A shaft coupling turns at up to 3000 rpm in the open front of a lift column, where a finger could reach it. It needs a guard.

- Datum: lower edge of the motor plate's front face, in the middle. That face is 12 mm high and has M3 threads at x = ±17, z = 6.
- Coupling: 30 mm diameter, from z = 16 to 46, its axis 29 mm behind the face.
- The channel round it is 62 mm wide and closed at sides and back.
- A bearing block closes the top at z = 57.
- Slides run up and down in front, beyond x = ±23, and pass 2.3 mm from the face.
- A finger may push with 30 N.
- It comes off to reach the coupling's screws.
- Yearly need: 100.

Only the front is open, so one flat plate closes it: 54 x 56 mm with 3 mm corners, laser cut. It leaves 4 mm on each side of the channel and 1 mm under the bearing block, too little for a fingertip.

The passing slides set the thickness. At 1.5 mm the bare plate keeps 0.8 mm to them, and about 0.65 mm once both faces are powder coated. The screws at x = ±17 lie between their paths. A rim folded backward would fit, but the plate is stiff enough flat.

It is held along its lower edge only. A push of 30 N at the top, 50 mm above the screws, bends it 1.2 mm with 85 MPa at the holes. 5052-H32 takes that, and the coupling is still more than 12 mm away behind the plate. Two 3.4 mm holes take the screws, so it comes off with one key. The edges are tumbled and the plate is powder coated.

CAD program (CadQuery, mm):

```python
"""Coupling guard, lying flat: y is the brief's height z, and the face at z = 0 lies against the motor plate."""

import cadquery as cq

SHEET = 1.5
MOTOR_PLATE_T = 12
GUARD, GUARD_SCREWS = (54, 56), [(x, MOTOR_PLATE_T / 2) for x in (-17, 17)]
CLEAR = {2.5: 2.9, 3: 3.4, 4: 4.5, 5: 5.5, 6: 6.6, 8: 9, 10: 11}

guard = (
    cq.Workplane("XY")
    .box(*GUARD, SHEET, centered=(True, False, False))
    .edges("|Z")
    .fillet(3)
    .faces(">Z")
    .workplane(origin=(0, 0, SHEET))
    .pushPoints(GUARD_SCREWS)
    .hole(CLEAR[3])
)

result = guard
```
